- Carries the nodding axis of an animated dinosaur's neck, on its turning root.
- Datum: centre of the face, x across, z up.
- Behind: two level plates, 8 mm thick and 110 mm wide, at z = ±35, joined for good.
- In front: two bearing blocks at x = ±68, each with an upright foot 165 × 48 mm and two M12 bolts at z = ±60.5.
- Also in front: a 10 mm lug, joined at x = 28 to 38, z = −85 to −25, which pushes or pulls with 3.1 kN at z = −120.
- Above: a level 10 mm pin, 68 mm long, centred at z = 160. Two springs, 32 mm in diameter, hook on it at x = ±22 and pull forward with 110 N each.
- A side push on the head pulls one bearing block off the face with 1.8 kN.
- Outdoors, under a cover. 20 a year.

All neighbours meet in one upright plane, from behind, in front or above, so this is a single laser-cut plate, 8 mm of S355, with no bends. Without its mast it is 184 × 170 mm, just enough to back both bearing feet fully; with it, 240 mm high. The bolt holes are 13.5 mm.

The lug loads it most: 3.1 kN, 81 mm below the lower plate behind, makes 251 N·m. That is 128 MPa over the full width and more beside the lug, hence S355. A bearing bolt pulls with only 0.9 kN.

The springs' pin could stand on a bracket of its own, but a mast cut in one with the plate saves a piece and a weld. The springs' coils leave 12 mm between them, so the mast is 11 mm wide at the top. It ends at z = 155, where the pin rests on it and is welded. Below z = 143 it widens to 70 mm, as the bending grows. The mast's highest stress, where its neck begins, is about 32 MPa from the springs' 220 N. A 44 mm hole pierces the centre.

The model, in build123d:

```python
"""Neck face plate. Its mast carries the pin of the balance springs.

Drawn lying flat: y here is the brief's z (up), and the rear face lies on z = 0, the front on z = 8.
"""

import math
from collections import namedtuple
from build123d import *

AXIS_Z = 1100                             # height of the neck's nodding axis, level with the plate's centre
TURN_Y = -710
NECK_Y = -830
PLATE = 8
METRIC = {3: (0.5, 3.4, 5.5, 5.5, 3.2, 7, 0.5), 4: (0.7, 4.5, 7, 7, 4.3, 9, 0.8), 5: (0.8, 5.5, 8.5, 8, 5.3, 10, 1), 6: (1, 6.6, 10, 10, 6.4, 12, 1.6),
          8: (1.25, 9, 13, 13, 8.4, 16, 1.6), 10: (1.5, 11, 16, 16, 10.5, 20, 2), 12: (1.75, 13.5, 18, 18, 13, 24, 2.5)}
CLEAR = {m: row[1] for m, row in METRIC.items()}
Pillow = namedtuple("Pillow", "high long bolts wide foot ring ring_wide insert insert_wide short")
PILLOWS = {30: Pillow(42.9, 165, 121, 48, 17, 80, 30, 42, 38.1, 15.9), 40: Pillow(49.2, 184, 137, 54, 18, 98, 34, 53, 49.2, 19)}
WEB_LONG = TURN_Y - NECK_Y - PILLOWS[30].high - PLATE
NECK_X = 68
MAST = (TURN_Y - WEB_LONG - PLATE + 2, AXIS_Z + 160)
SPRING_PIN = (10, 68)


def square(across):
    """Four places at the corners of a square."""
    return [(x * across / 2, y * across / 2) for x, y in ((1, 1), (-1, 1), (-1, -1), (1, -1))]


def bends(points, radii):
    """For each inner corner of a path: where its bend begins, its middle, where it ends."""
    for a, b, c, radius in zip(points, points[1:], points[2:], radii):
        back, on = (Vector(a) - Vector(b)).normalized(), (Vector(c) - Vector(b)).normalized()
        half = math.radians(back.get_angle(on)) / 2
        yield Vector(b) + back * radius / math.tan(half), Vector(b) + (back + on).normalized() * radius * (1 / math.sin(half) - 1), Vector(b) + on * radius / math.tan(half)


def cornered(*corners):
    """A flat outline through corners (x, y) and rounded corners (x, y, radius)."""
    ring = [c[:2] for c in (corners[-1], *corners, corners[0])]
    arcs = list(bends(ring, [c[2] if len(c) > 2 else 0 for c in corners]))
    return Face(Wire([edge for before, arc in zip(arcs[-1:] + arcs, arcs)
                      for edge in [Edge.make_line(before[2], arc[0])] + ([Edge.make_three_point_arc(*arc)] if arc[0] != arc[2] else [])]))


def plate(thick, outline, holes=None):
    """A flat piece on z = 0; holes gives the places for each diameter."""
    with BuildPart() as piece:
        with BuildSketch():
            add(outline)
            for d, places in (holes or {}).items():
                with Locations(*places):
                    Circle(d / 2, mode=Mode.SUBTRACT)
        extrude(amount=thick)
    return piece.part


x, y, mast = NECK_X + 24, 85, MAST[1] - AXIS_Z - SPRING_PIN[0] / 2

result = plate(PLATE, cornered((-x, -y, 5), (x, -y, 5), (x, y, 5), (35, y, 10), (5.5, mast - 12), (5.5, mast), (-5.5, mast), (-5.5, mast - 12), (-35, y, 10), (-x, y, 5)),
             {CLEAR[12]: [(s * NECK_X, t * PILLOWS[30].bolts / 2) for s, t in square(2)], 44: [(0, 0)]})
```
